- The upright spine inside a serving robot; it carries two arms and their tray.
- Datum: the mast's lower end, on its own axis. It stands there on a steel foot plate.
- A steel plate for the shoulder bar, 60 mm high, joins its rear face, centred 690 mm up.
- Two steel lugs for an electrics panel join the same face, 66 and 248 mm up.
- At 490 mm up it passes a round opening, 130 mm across, whose centre lies 35.5 mm behind the mast's axis. Cables share that opening.
- Bending forward: 38 N m all day with a full tray, 170 N m when a guest also leans on its front edge with 270 N.
- The tray's front edge is 487 mm ahead. With a full tray it should sink no more than 3 mm through the mast's bending.
- Indoors. 200 a year.

Stiffness decides here, not strength. The mast is 30 mm square steel tube with a 2 mm wall. Under a full tray it turns at the shoulder by 38,000 × 690 / (210,000 × 28,000) = 0.0045 rad, which lowers the tray's front edge by 2.2 mm. The same section in aluminium, a third as stiff, would let it down by more than 6 mm.

With a guest leaning, the stress is 170,000 / 1,865 = 91 MPa, far below the steel's 235.

A square tube gives the shoulder plate and both lugs one flat face to be welded to. In the 130 mm opening its front corners lie 52 mm from the centre, of 65 available, and cables have room along both sides.

It is sawn to 720 mm, so that it ends level with the top of the shoulder plate and supports that over its full height. It needs no holes.

The part in FreeCAD (millimetres):

```python
"""Mast."""

import FreeCAD as App
import Part
from FreeCAD import Vector

TUBE_WALL = 2
TUBE_R = 3
PLATE_Z = 100
PLATE_T = 5
PLATE_TOP = PLATE_Z + PLATE_T
DECK_T = 4
PILLAR_L = 86
TOP_Z = PLATE_TOP + PILLAR_L
DECK_TOP = TOP_Z + DECK_T
MAST = 30
MAST_TOP = 920
FOOT_T = 5
MAST_Z = DECK_TOP + FOOT_T


def rounded_bar(size, length, radius):
    """Square bar with rounded long edges, up from z = 0."""
    bar = Part.makeBox(size, size, length, Vector(-size / 2, -size / 2, 0))
    upright = [e for e in bar.Edges if abs(e.CenterOfMass.z - length / 2) < 1e-6]
    return bar.makeFillet(radius, upright)


def square_tube(size, length):
    """Up from z = 0."""
    outer = rounded_bar(size, length, TUBE_R)
    inner = rounded_bar(size - 2 * TUBE_WALL, length, TUBE_R - TUBE_WALL)
    return outer.cut(inner)


MAST_TUBE = (MAST, MAST_TOP - MAST_Z)

result = square_tube(*MAST_TUBE)
Part.show(result)
```
